One bay of a turning glass lifter holds its batteries and pump. Design the floor they are screwed to.

Measure x outward from the frame's rotation axis and y along the bay. An inner wall stands at x = 144. The outer wall's inside runs from (144, 198) to (224.6, 198), slants to (352, 146.5), and is mirrored below; its bends have a 3 mm inside radius. The floor joins both steel walls and two frame sockets beneath it.

All fixings are M4, from above:

- battery straps at x = 218 and 340, y = ±80;
- pump mounts at x = 165 and 203, y = ±95;
- circuit breakers at x = 175 and 225, y = ±120.

Two batteries weigh 2.1 kg each and the pump 1.5 kg. The frame hangs upright with either long side up, and rain that gets in must run out. 200 a year.

The equipment is light, about 6 kg, so strength doesn't set the thickness; the threads do. In 4 mm plate an M4 thread has more than five turns, so all twelve fixings are tapped straight into the floor. No nuts are needed underneath.

One pair of neighbours is too close. The pump mounts are 15 mm across, so those at x = 203 reach 210.5, and the battery straps' feet, which end 8 mm beyond their screws, begin at 210. They overlap by 0.5 mm. The straps' designer is therefore asked to cut the feet back by 1.5 mm, to 6.5 mm beyond their screws, which leaves a 1 mm gap. This must be done before the straps are made.

The outline fills the bay from wall to wall, with 3 mm corner radii to match the wall's bends. It can then be welded along every side and stiffens the bay as well as closing it.

Two drains, 5 mm wide slots, run from (150, 192) and (150, -192) out to the plate's edge at y = ±198. With either long side up, one of them is at the bottom and open right down to the wall's inside. A round 5 mm hole at the same place would end 3.5 mm above the wall, and water up to that depth would stay in the bay. The weld to the wall is left open across each slot, so that the bead doesn't close it.

S235 is sufficient and welds easily. The plate is laser-cut with its drains, the threads are drilled and tapped in a jig, and it is painted with the frame, threads masked.

The part in OpenSCAD (millimetres):

```openscad
// Battery floor.

$fn = 96;

BODY_X = 354;
BODY_Y = 200;
BODY_SHOULDER = 225;
BODY_SLANT = 22;
BODY_END_Y = BODY_Y - (BODY_X - BODY_SHOULDER) * tan(BODY_SLANT);
TANK_W = 60;
WELL = BODY_Y - TANK_W;
SIDE_WALL_T = 4;
BAY_X = WELL + SIDE_WALL_T;
BAY_WALL_T = 2;
BAY_BEND_R = 3;
BAY_FLOOR_T = 4;
DRAIN_W = 5;
DRAINS = [[150, 192], [150, -192]];  // slots from here to the plate's edge; one is at the bottom, whichever long side is up
BATTERIES = [[279, 80], [279, -80]];
STRAP_SCREW_X = 61;
PUMP_X = 184;
PUMP_FEET = [for (sx = [-1, 1], sy = [-1, 1]) [sx * 19, sy * 95]];
BREAKERS = [[200, 120], [200, -120]];
BREAKER_SCREW_PITCH = 50;

function moved(origin, offsets) = [for (p = offsets) origin + p];

function bay_corners(inset, x0 = BAY_X) =
    let (
        slip = [inset * tan(BODY_SLANT / 2), inset * tan((90 - BODY_SLANT) / 2)],
        upper = [
            [BODY_X - inset, BODY_END_Y - slip[1]],
            [BODY_SHOULDER - slip[0], BODY_Y - inset],
            [x0, BODY_Y - inset]
        ]
    )
    concat([for (i = [2:-1:0]) [upper[i][0], -upper[i][1]]], upper);

// rounded at the outer corners, square along x0
module bay_outline(inset, radius, x0 = BAY_X) {
    difference() {
        offset(r = radius) offset(delta = -radius)
            polygon(bay_corners(inset, x0 - 2 * radius));
        translate([x0 - 3 * radius, -BODY_Y])
            square([3 * radius, 2 * BODY_Y]);
    }
}

STRAP_SCREWS = [for (b = BATTERIES, p = moved(b, [[-STRAP_SCREW_X, 0], [STRAP_SCREW_X, 0]])) p];
BREAKER_SCREWS = [for (b = BREAKERS, p = moved(b, [[-BREAKER_SCREW_PITCH / 2, 0], [BREAKER_SCREW_PITCH / 2, 0]])) p];
// [size, places]
BATTERY_FLOOR_TAPS = [[4, concat(STRAP_SCREWS, moved([PUMP_X, 0], PUMP_FEET), BREAKER_SCREWS)]];

// drains, open to the edge; no weld across them
module drains() {
    for (p = DRAINS)
        hull() {
            translate(p) circle(d = DRAIN_W);
            translate([p[0], sign(p[1]) * BODY_Y]) circle(d = DRAIN_W);
        }
}

module tap_holes(taps) {
    for (tap = taps, p = tap[1])
        translate(p) circle(d = tap[0]);
}

linear_extrude(BAY_FLOOR_T)
    difference() {
        bay_outline(BAY_WALL_T, BAY_BEND_R);
        drains();
        tap_holes(BATTERY_FLOOR_TAPS);
    }
```
